Fingers and clothes must be kept out of the crank that works beside a wheelchair's chassis, below a sloping side beam. Four M4 threaded posts end in one plane. From the rear lower post, the others lie 182 mm above; 160 ahead and 10 below; and 140 ahead and 180 above. The beam's lower edge is level at 244 above that post, from 24 behind it to 96 ahead, then falls at 41° to a point 338 ahead and 34 above. A tyre turns 5 mm outboard of the posts' ends. The chassis plate's outer face lies 30 mm inboard of them; M8 screw heads, 13 mm across and 8 high, stand on it 28 below the rear lower post and 0.5, 20.5, 215.5 and 235.5 ahead. With the rider seated, the crank's round end, 16 mm in radius, rests 299 ahead and 7 above, 1 mm from a 20 mm stop post that stands 324 ahead and 4 below. The crank's pin head comes within 1.5 mm of the plane of the posts' ends. In front, a caster housing begins 335 ahead, and a 140 mm caster wheel trails with its axle 320 ahead and 100 below. Ten covers a year, left and right, take only knocks.

The panel itself is a flat sheet, since all four posts end in one plane. I choose 2 mm 5052-H32, laser-cut complete, bent along its lower edges and painted black. That leaves 3 mm to the tyre, and button heads, 2.2 mm high, still fit.

The upper edge follows the beam 1 mm inside it, level and then at 41°, so no gap opens for a finger. The front edge stops about 4 mm short of the caster housing. With its flange, the lower edge runs 39 mm below the rear post, but its front corner is cut off at a slant. A square corner would hang below the top of the trailing caster wheel, which turns in the same plane; the slant keeps 6 mm from the wheel.

A flat sheet alone guards only the side. Below it the 30 mm slot to the chassis plate stays open, and the seated crank's end lies 12 mm above the slanted edge, so a finger from below can be crushed between crank and stop post. The slanted and lower edges therefore have a flange that reaches 28 mm inboard, 2 mm short of the plate. Where the plate's own lower edge rises, near the slant, the gap grows to about 6 mm, still too narrow for a finger. The flange passes 2.5 mm under the screw heads, so it needs no notches. It ends under the rear half of the stop post, 2 mm clear of it; ahead of that, the post itself fills the slot.

The flange also stiffens the front end, which reaches 171 mm past the posts: there 10 N bends a flat sheet about 2 mm, onto the crank's pin head, 1.5 mm away. The flange is parted only at the corner, 66 mm from the front edge. If the sheet alone, 131 mm high, bends over 60 mm there, 10 N moves the front edge 10 x 66 x 60 x 66 / (70 000 x 87) = 0.4 mm. At the upper corner, 50 mm above the flange, the same push also twists the front end by 0.008 rad, another 0.4 mm. That makes 0.8 mm, short of the pin head, though a knock of more than about 18 N can still touch it.

The four holes are 4.5 mm for M4. With no countersinks, the same blank turned over fits the other side; its flange is then bent the other way.

The model, in CadQuery:

```python
"""Side panel. Covers the outer side of the crank's sweep below the beam, 1 mm inside the beam's lower edge.
Its flange closes the slot to the chassis plate from below. This is the left panel; the right one is its mirror image.

Places are (x, z) in the chair's side view: x rearward from the rear axle, z up from the floor.
The panel's own origin is the hole for the rear lower post; its x is rearward, its y up and its z outboard.
"""

import math
import cadquery as cq


def toward(point, length, angle):
    """The place that lies length away from point, at an angle from +x toward +z."""
    return point[0] + length * math.cos(math.radians(angle)), point[1] + length * math.sin(math.radians(angle))


def slanted(origin, angle, along, across=0):
    """The place (along, across) in a frame that stands at origin, turned by angle."""
    return toward(toward(origin, along, angle), across, angle + 90)


def bearing_to(a, b):
    return math.degrees(math.atan2(b[1] - a[1], b[0] - a[0]))


THIN_SHEET = 2
CLEAR = {3: 3.4, 4: 4.5, 5: 5.5, 6: 6.6, 8: 9}  # clearance holes, ISO 273 medium
STEM_X = -450
HOUSING_TOP = 204
BEAM_SLOPE = 41
BEAM_LOW = 414
BEAM_END = -66
BEAM_FOOT = 44
BEAM_HEEL = (STEM_X + BEAM_FOOT / 2, HOUSING_TOP)
BEAM_BEND = toward(BEAM_HEEL, (BEAM_LOW - HOUSING_TOP) / math.sin(math.radians(BEAM_SLOPE)), BEAM_SLOPE)
PANEL_LOW = 135
PANEL_KNEE, PANEL_TOE = (-355, PANEL_LOW), (BEAM_HEEL[0] + 7, 160)  # the ends of the slanted edge
PANEL_RISE = bearing_to(PANEL_KNEE, PANEL_TOE)
FLANGE_REACH, FLANGE_END = 28, 60  # inboard, 2 mm short of the chassis plate; along the slanted edge, as far as the crank's stop post allows
PANEL_SCREWS = [(-90, 170), (-90, 352), (-250, 160), (-230, 350)]


def datum(origin=(0, 0), height=0):
    """The origin of the side view's places, for a plate whose own origin is at origin."""
    return -origin[0], -origin[1], height


def flange(start, end):
    """A flange bent inboard from the sheet's edge between two places; on the way from start to end, the sheet lies to the right."""
    way = bearing_to(start, end)
    plane = cq.Plane(
        origin=(start[0] - PANEL_SCREWS[0][0], start[1] - PANEL_SCREWS[0][1], 0),
        xDir=(*toward((0, 0), 1, way + 90), 0),
        normal=(*toward((0, 0), 1, way), 0),
    )
    return (
        cq.Workplane(plane)
        .moveTo(-1, 0)  # it laps 1 mm into the sheet
        .lineTo(0, 0)
        .tangentArcPoint((THIN_SHEET, -THIN_SHEET), relative=False)
        .lineTo(THIN_SHEET, -FLANGE_REACH)
        .lineTo(2 * THIN_SHEET, -FLANGE_REACH)
        .lineTo(2 * THIN_SHEET, -THIN_SHEET)
        .tangentArcPoint((0, THIN_SHEET), relative=False)
        .lineTo(-1, THIN_SHEET)
        .close()
        .extrude(math.dist(start, end))
    )


# the sheet's corners: x, z, fillet radius
corners = [
    (BEAM_END - 1, PANEL_LOW, 6),
    (BEAM_END - 1, BEAM_LOW - 1, 3),
    (BEAM_BEND[0] + 0.5, BEAM_LOW - 1, 20),
    (*slanted(BEAM_HEEL, BEAM_SLOPE, 8, -1), 3),
    (*PANEL_TOE, 10),
    (*PANEL_KNEE, 3),
]
panel = (
    cq.Workplane("XY", origin=datum(PANEL_SCREWS[0]))
    .polyline([(x, y) for x, y, _ in corners])
    .close()
    .extrude(THIN_SHEET)
)
for x, y, radius in corners:
    corner = (x - PANEL_SCREWS[0][0], y - PANEL_SCREWS[0][1], THIN_SHEET / 2)
    panel = panel.edges("|Z").edges(cq.selectors.NearestToPointSelector(corner)).fillet(radius)

panel = (
    panel
    .union(flange((BEAM_END - 8, PANEL_LOW), toward(PANEL_KNEE, 1, 0)))  # under the chassis plate's screw heads
    .union(flange(toward(PANEL_KNEE, 1, PANEL_RISE), toward(PANEL_KNEE, FLANGE_END, PANEL_RISE)))
    .faces(">Z")
    .workplane(origin=datum(PANEL_SCREWS[0], THIN_SHEET))
    .pushPoints(PANEL_SCREWS)
    .hole(CLEAR[4])
)

result = panel
```
